A link hangs from rollers on a crane beam and carries 125 t; this plate is its undriven side and takes half, 613 kN. The datum is the link's centreline at the beam's top. Two bearing blocks with round ends, 491 by 224 mm, are welded in at ±267, 120 up. Guide-roller bodies, 90 by 58 mm, pass through at ±540, 25 down, with M12 bolts 66 mm to either side. Cross plates carrying the load join it from 1,090 to 1,590 down, and the end plates reach to 1,630 down. A cable reel on the inner face needs four M10 threads on a 120 mm square, 290 to one side and 370 up. Edge bars 27 mm wide bring the upper part to 1,300 mm. At the end of travel, leg collars stand 470 mm from the centreline from 1,335 down, and 415 mm from 1,540 down. Our cutting table is 1,250 mm wide. It works outdoors; 24 a year.

The plate is 1,246 mm wide at the top, which the cutting table takes, and the edge bars make up the rest. Below the rollers it narrows from 1,110 to 572 mm. That taper matters: a straight plate would be 555 mm from the centreline and hit the leg's collars, while this one is 339 mm wide a side where the first collar begins.

S355 plate of 38 mm is cut to the outline. Straight across the bearing blocks' openings, 264 mm of plate remains. The weakest section steps down from them through the guide windows and their outer threads: 43 mm between the openings, then 36 and 23 mm a side, 161 mm in all. Even without help from edge bars and welds, 613 kN gives 100 MPa there on average, against a yield strength of 345 MPa. The inner corners at the neck have a 75 mm radius.

The block openings have 0.1 mm for fit-up, and the guide windows are 96 by 62 mm. The threads for guides and reel go straight into the plate. A notch 140 mm wide and eight 17.5 mm holes lie near the top edge.

The part in CadQuery (millimetres):

```python
"""Link side plate."""

import math
import cadquery as cq

T38 = 38.1
FIT_UP = 0.1  # a cut opening is dressed to what is welded into it, and the weld fills the rest
CLEAR = {3: 3.2, 4: 4.5, 6: 6.6, 10: 11, 12: 13.5, 16: 17.5, 20: 22, 24: 26}  # clearance holes, ISO 273
THREAD_DEPTH = {6: 14, 10: 18, 12: 30, 20: 46, 24: 36}
MODULE = 6
TEETH = 35
CHAIN_PITCH = 25.4
CHAIN_LINKS = 44
SPROCKET_TEETH = 23
AXLE_PITCH, GEAR_CENTRES = (CHAIN_LINKS - SPROCKET_TEETH) / 2 * CHAIN_PITCH, MODULE * TEETH
GEAR_RISE = math.sqrt(GEAR_CENTRES**2 - (AXLE_PITCH / 2) ** 2)
WHEEL_D = 240
LINK_W = 1300
LINK_TIP = 572
LINK_TOP = 550
LINK_EAVE = 378
LINK_WAIST = -125
LINK_NECK = 1110
LINK_BOTTOM = -1630
EDGE_BAR = (27, 38)  # welded to the side plates, as the cutting table is 1250 wide
IDLER_Y = WHEEL_D / 2 + GEAR_RISE
PINION_Y, NOTCH_D = IDLER_Y + GEAR_CENTRES, 140
DRIVE_HOLES_X, DRIVE_HOLES_Y = (160, 255), (412, 510)
OVAL_H = 224
LINK_REEL_AT = (290, 370)
LINK_REEL_SCREWS = 120
GUIDE_AT = (540, -25)
GUIDE_WINDOW = (96, 62)
GUIDE_BOLT_X = 66


def both(points):
    """A symmetric outline from its right half."""
    return [*points, *[(-x, y) for x, y in reversed(points)]]


def revolved(profile):
    """A round piece from its half section (r, z)."""
    return cq.Workplane("XZ").polyline(profile).close().revolve(360, (0, 0, 0), (0, 1, 0))


def tapped(d):
    """A blind tapped hole down from z = 0: the thread, the core hole under it and the drill's point."""
    pitch, depth = {6: 1, 10: 1.5, 12: 1.75, 20: 2.5, 24: 3}[d], THREAD_DEPTH[d]
    core, floor = round(d - pitch, 1) / 2, depth + 3 * pitch
    return revolved([(0, 0), (d / 2, 0), (d / 2, -depth), (core, -depth), (core, -floor), (0, -floor - 0.6 * core)])


edge = LINK_W / 2 - EDGE_BAR[0]
half = [(LINK_TIP / 2, LINK_BOTTOM), (LINK_NECK / 2, LINK_WAIST), (edge, LINK_WAIST), (edge, LINK_EAVE), (LINK_TIP / 2, LINK_TOP)]
plate = (
    cq.Workplane("XY")
    .polyline(both(half))
    .close()
    .extrude(T38)
    .edges("|Z")
    .filter(lambda e: math.isclose(abs(e.Center().x), LINK_NECK / 2, abs_tol=1e-4))
    .fillet(75)
)

notch = (
    cq.Workplane("XY")
    .center(0, LINK_TOP)
    .slot2D(2 * (LINK_TOP - PINION_Y) + NOTCH_D + FIT_UP, NOTCH_D + FIT_UP, 90)
    .extrude(T38)
)
ovals = (
    cq.Workplane("XY")
    .pushPoints(both([(AXLE_PITCH, WHEEL_D / 2)]))
    .slot2D(AXLE_PITCH + OVAL_H + FIT_UP, OVAL_H + FIT_UP)
    .extrude(T38)
)
windows = (
    cq.Workplane("XY")
    .pushPoints(both([GUIDE_AT]))
    .rect(*GUIDE_WINDOW)
    .extrude(T38)
    .edges("|Z")
    .fillet(4)
)
drive_holes = (
    cq.Workplane("XY")
    .pushPoints(both([(x, y) for x in DRIVE_HOLES_X for y in DRIVE_HOLES_Y]))
    .circle(CLEAR[16] / 2)
    .extrude(T38)
)
guide_holes = (
    cq.Workplane("XY")
    .pushPoints(both([(GUIDE_AT[0] + dx, GUIDE_AT[1]) for dx in (-GUIDE_BOLT_X, GUIDE_BOLT_X)]))
    .circle(6)
    .extrude(T38)
)

screw = tapped(10).val()
reel_holes = (
    cq.Workplane(cq.Plane(origin=(0, 0, 0), xDir=(-1, 0, 0), normal=(0, 0, -1)))
    .center(*LINK_REEL_AT)
    .rarray(LINK_REEL_SCREWS, LINK_REEL_SCREWS, 2, 2)
    .eachpoint(lambda loc: screw.moved(loc), True)
)

result = plate.cut(notch).cut(ovals).cut(windows).cut(drive_holes).cut(guide_holes).cut(reel_holes)
```
